- Holds a vacuum-formed ASA collar round a robot's column down on the steel frame, one at each side.
- Datum: the M5 thread in the middle of a 25 mm wide rail's top face; outboard is positive.
- The collar's inner wall is 36.9 out at 26 up, and leans inward by 3° as it rises. Nothing may show outside.
- Between rail and collar lies a deck cover, its top 23 up, with an opening whose edge is 22.5 out and which runs out through the deck's front end. The deck is drawn off rearward for service while the collar stays.
- Uprights leave 120 mm free along the rail.
- Load: someone leans on the collar with 100 N.
- Dry, up to 40 °C.
- Two per robot, 48 a year.

The block has to go up through the deck's opening and then reach out over the deck, which gives it a Z-shaped section. The foot, 10 thick, lies on the rail under an M5 screw in a 5.5 hole. The web stands 18.5 out at most, 4 inside the opening's edge. The arm starts 26 up, so the deck slides out beneath it with 3 to spare.

The arm is 16 high and ends in a face that leans with the collar's wall. Over a length of 40 that is 640 mm² of bond. ABS is chosen because solvent cement joins it to ASA.

It is printed on its side, so the layers follow the Z and none of them is pulled apart when the arm is loaded. A 100 N lean puts 100 × 37 = 3.7 N m on the foot; across the screw hole that is about 6 MPa, low enough for 60% infill.

CAD program (build123d, mm):

```python
"""Collar block. Bonded inside the collar, and screwed down on a tie rail.

Drawn from the floor under the middle of the robot's column: the brief's datum lies at x = 147.5, y = 0, z = 272.5, with x outboard and z up."""

import math
from collections import namedtuple
from build123d import *

WALL = 2.5  # of the vacuum-formed covers
DRAFT = 3
LEAN = math.tan(math.radians(DRAFT))
DECK_Z = 293
COLLAR_X = 187
COLLAR_Z0 = DECK_Z + WALL + 1
COLLAR_WINDOW = 170, (-127, 129)  # half the width of the collar's opening, and its two ends; the deck's opening is as wide
TUBE = 25
POST_X = 147.5
BRACE_Z = 260
BOX_T = 10


def pm(v):
    return -v, v


UP = (0, 0, 1)
PITCH = {3: 0.5, 4: 0.7, 5: 0.8, 6: 1}
LEAD_IN = 0.5
Bore = namedtuple("Bore", "kind d depth at along")


def bores(kind, d, depth, along, *points):
    """kind: through, sunk (through, for a flush rivet nut), blind, tap, blind tap (depth of the thread), ream, blind ream, seat (bored, flat floor) or recess (milled)."""
    return [Bore(kind, d, depth, tuple(at), along) for at in points]


def drill_point(d):
    return d / 2 / math.tan(math.radians(59))


def drilled(holes):
    """Cuts the holes from the part in hand."""
    cutters = []
    for hole in holes:
        r, z = hole.d / 2, hole.depth
        mouth = [(0, 0), (r + LEAD_IN, 0), (r, LEAD_IN)] if hole.kind in ("sunk", "ream", "blind ream", "seat") else [(0, 0), (r, 0)]
        if hole.kind == "blind tap":
            core, floor = hole.d - PITCH[hole.d], z + 3 * PITCH[hole.d]
            end = [(core / 2, z), (core / 2, floor), (0, floor + drill_point(core))]
        else:
            end = [(0, z + drill_point(hole.d) * (hole.kind in ("blind", "blind ream")))]
        section = Face(Wire.make_polygon([(u, 0, w) for u, w in (*mouth, (r, z), *end)]))
        cutters.append(Plane(hole.at, z_dir=hole.along) * Solid.revolve(section, 360, Axis.Z))
    for cutter in cutters:
        add(cutter, mode=Mode.SUBTRACT)


foot, arm, rail = BRACE_Z + TUBE / 2, (COLLAR_Z0 + 2, COLLAR_Z0 + 18), pm(TUBE / 2)
wall = [(COLLAR_X - WALL - LEAN * (z - COLLAR_Z0), z) for z in arm]
web = POST_X + 8, COLLAR_WINDOW[0] - 4
with BuildPart() as part:
    with BuildSketch(Plane.XZ):
        Polygon((POST_X + rail[0], foot), (web[1], foot), (web[1], arm[0]), *wall, (web[0], arm[1]), (web[0], foot + BOX_T), (POST_X + rail[0], foot + BOX_T), align=None)
    extrude(amount=20, both=True)
    drilled(bores("through", 5.5, BOX_T, UP, (POST_X, 0, foot)))

result = part.part
```
